A ball screw is held endwise by a matched pair of angular contact bearings in an aluminium block. This part keeps their outer rings against the shoulder at the bottom of the bore.

1. The bore is 28 mm across and 18 mm deep, measured from the block's face.
2. The pair is 16 mm wide, but may be as narrow as 15.5 mm. It must be clamped in every case.
3. The shoulder at the bottom has a 22.5 mm hole.
4. A spacer of 16 mm and a lock nut of 19 mm across flats turn with the screw, on the axis.
5. The block has four M3 threads on a 36 mm circle.
6. The screw pushes with up to 1,240 N either way.
7. Room is 50 mm across and 30 mm ahead of the face.
8. 240 a year.

Everything here is round, so I turn it from 6061 bar, drill four 3.4 mm holes and anodise it.

The narrowest pair leaves 2.5 mm of empty bore. The spigot is therefore 2.7 mm long and always reaches the rings before the flange reaches the block. With a 16 mm pair the flange stands 0.7 mm off. That gap is intended, and the screws must be tightened evenly.

The spigot is 27.9 mm across, for an easy fit. The 22.5 mm bore matches the shoulder opposite and passes the lock nut, whose corners measure 21.9 mm, so the cap comes off over it.

Four M3 screws at 0.6 N m clamp with about 4 kN, well above the screw's 1,240 N. The screws stand 4 mm outside the spigot and bend the 4 mm flange to about 69 MPa at the spigot's root, which 6061-T6 carries. The flange is 44 mm across, enough to seat the screw heads.

CAD program (CadQuery, mm):

```python
"""Bearing cap. Its spigot, below z = 0, clamps the outer rings."""

import math
import cadquery as cq

CLEAR = {3: 3.4, 4: 4.5, 5: 5.5, 6: 6.6}
LEAD_IN = 0.5
FIXED_BORE = 28
SHOULDER_BORE = 22.5
CAP_D, CAP_T, CAP_SPIGOT, CAP_PCD = 44, 4, 2.7, 36  # the flange stands off the block, so that the spigot clamps the narrowest matched pair too


def ring(diameter, angles=(45, 135, 225, 315)):
    return [(diameter / 2 * math.cos(math.radians(a)), diameter / 2 * math.sin(math.radians(a))) for a in angles]


def turned(profile):
    """Revolves an outline of radii and heights about z."""
    return cq.Workplane("XZ").polyline(profile).close().revolve(360, (0, 0, 0), (0, 1, 0))


CAP_HOLES = ring(CAP_PCD)

spigot, bore = FIXED_BORE / 2 - 0.05, SHOULDER_BORE / 2
cap = turned([(bore, -CAP_SPIGOT), (spigot - 0.3, -CAP_SPIGOT), (spigot, 0.3 - CAP_SPIGOT), (spigot, 0), (CAP_D / 2, 0), (CAP_D / 2, CAP_T - LEAD_IN), (CAP_D / 2 - LEAD_IN, CAP_T), (bore, CAP_T)])
holes = cq.Workplane("XY").pushPoints(CAP_HOLES).circle(CLEAR[3] / 2).extrude(CAP_T)

result = cap.cut(holes)
```
